A tilting camera head hangs in a fork under water, and this part joins one arm of the fork to the pivot. With the pivot as datum, the arm's outer face has two M4 holes 26 mm aft and 13 mm above and below; the arm is cut away round the pivot, so the part must bridge the gap. An M6 bolt is the pivot: it squeezes the part, with about 500 N, between a 20 mm friction washer on the inside and a 12.5 mm disc spring on the outside, and the head can turn the joint with up to 1 N m. A hundred a year are needed, for sea water.

A flat plate does all of this. It is laser-cut from 3.04 mm stainless 304 and painted, and needs no bending.

Washer and spring press on it from opposite sides, so the clamping force does not bend it. The screws only hold the head's weight and the friction torque: 1 N m at 26 mm is under 40 N.

The bolt's hole is 6.3 mm, closer than a usual clearance hole, because the bolt is what locates the pivot. The two screw holes are 4.5 mm, so the plate can settle before it is tightened.

The front is a half circle of 19 mm radius round the pivot, which backs the whole washer. The plate runs aft at the same 38 mm height and ends 6 mm past the screws. The two rear corners have 2 mm radii.

The model, in build123d:

```python
"""Clamp cheek."""

from build123d import *

PLATE = 3.04
CLEAR = {2: 2.4, 3: 3.4, 4: 4.5, 5: 5.5, 6: 6.6, 8: 9}  # clearance holes
CHEEK_R, CHEEK_L, CHEEK_SCREWS = 19, 32, [(26, 13), (26, -13)]


def plate(sketch, t=PLATE):
    with BuildPart() as piece:
        extrude(sketch, amount=t, dir=(0, 0, 1))
    return piece.part


hole = 6.3

with BuildSketch() as outline:
    Circle(CHEEK_R)
    Rectangle(CHEEK_L, 2 * CHEEK_R, align=(Align.MIN, Align.CENTER))
    fillet(outline.vertices().group_by(Axis.X)[-1], 2)
    Circle(hole / 2, mode=Mode.SUBTRACT)
    with Locations(*CHEEK_SCREWS):
        Circle(CLEAR[4] / 2, mode=Mode.SUBTRACT)

result = plate(outline.sketch)
```
